We need 100,000 gears a year to turn a small drone's camera head through 90° and carry one side of it. The mating pinion is of acetal and has 24 teeth of module 0.5 at 20°, 13.5 mm from the tilt axis, and can put up to 25 N mm into this gear at stall, before friction. Measured outward along the tilt axis from the head's side face, a plain ABS bearing of 5.2 mm bore lies at 0.3 to 1.3 mm and a gear chamber of 8.5 mm radius at 1.3 to 5.5 mm, with a screw post that reaches in from its outer end to 5.3 mm; the head itself offers a 3.4 mm square hole, 3.5 mm deep, in two halves that close round whatever is put in it. It runs dry.

The pinion and the centre distance leave 30 teeth: 0.5 x (24 + 30) / 2 = 13.5 mm. Acetal runs dry against the ABS bearing, and injection moulding gives teeth, journal and drive in one piece. Against the acetal pinion it wears faster than against another plastic, but short of a stall the teeth only hold up a head of about 7 g, whose weight lies within 5 mm of the axis: 0.07 x 5 / 7.5 = 0.05 N. For so little I accept the pair.

At stall the teeth carry 25 / 7.5 = 3.3 N. Over a 2.5 mm face that bends them at about 7 MPa, so I have no reason to go wider, and the gear keeps 0.6 mm or more to the screw post and to each end of its chamber.

A 5 mm hub runs in the bearing with 0.2 mm of play. Beyond it comes a square stub 2.8 mm long and 0.02 mm over the hole's size, so the closing halves grip it without slack. Its corners stay inside the hub's diameter.

The outer face is dished 1 mm deep and the hub is cored to 2.6 mm, which evens out the walls and limits sinking. The gate is on the stub's end, away from the teeth.

CAD program (CadQuery, mm):

```python
"""Tilt gear. z points outward along the tilt axis; z = 0 is the inner face of the toothed part, 2.2 mm out from the head's side face."""

import math
import cadquery as cq

DRAFT = 0.6
LEAD_IN = 0.3
HEAD_W = 20
HUB_D = 5
STUB = 3.4
MODULE = 0.5
GEAR_TEETH = 30
GEAR_X = 12.2
GEAR_W = 2.5
BACKLASH = 0.12


def peg(d, root, tip, draft=DRAFT):
    """A drafted pin that is d across at its tip."""
    length = abs(tip - root)
    root_d = d + 2 * length * math.tan(math.radians(draft))
    return cq.Solid.makeCone(root_d / 2, d / 2, length, cq.Vector(0, 0, root), cq.Vector(0, 0, tip - root))


def gear_plan(teeth, phase):
    """Involute teeth of 20 degrees, the first one phase degrees past +y."""
    pitch = MODULE * teeth / 2
    base, tip, root = pitch * math.cos(math.radians(20)), pitch + MODULE, pitch - 1.25 * MODULE

    def involute(r):
        a = math.acos(base / max(r, base))
        return math.tan(a) - a

    def half(r):
        return math.degrees((math.pi * MODULE - BACKLASH) / 4 / pitch + involute(pitch) - involute(r))

    def at(r, side, k):
        a = math.radians(90 + phase + 360 * k / teeth + side * half(r))
        return r * math.cos(a), r * math.sin(a)

    plan = cq.Workplane("XY").moveTo(*at(root, -1, 0))
    for k in range(teeth):
        if k:
            plan = plan.lineTo(*at(root, -1, k))
        plan = (
            plan.lineTo(*at(base, -1, k))
            .threePointArc(at(pitch, -1, k), at(tip, -1, k))
            .lineTo(*at(tip, 1, k))
            .threePointArc(at(pitch, 1, k), at(base, 1, k))
            .lineTo(*at(root, 1, k))
        )
    return plan.close()


def make_tilt_gear():  # its hub is the head's left trunnion
    hub = HEAD_W / 2 - GEAR_X
    trunnion = cq.Workplane("XY", origin=(0, 0, hub))
    stub = (
        trunnion.rect(STUB + 0.02, STUB + 0.02)
        .extrude(-2.8)
        .faces("<Z")
        .edges()
        .chamfer(LEAD_IN)
    )
    recess = cq.Workplane("XY", origin=(0, 0, GEAR_W - 1)).circle(11 / 2).extrude(1)
    return (
        gear_plan(GEAR_TEETH, 0)
        .extrude(GEAR_W)
        .union(trunnion.circle(HUB_D / 2).extrude(-hub))
        .union(stub)
        .cut(recess)
        .cut(cq.Workplane(obj=peg(2.6, GEAR_W, hub + 1)))
    )


result = make_tilt_gear()
```
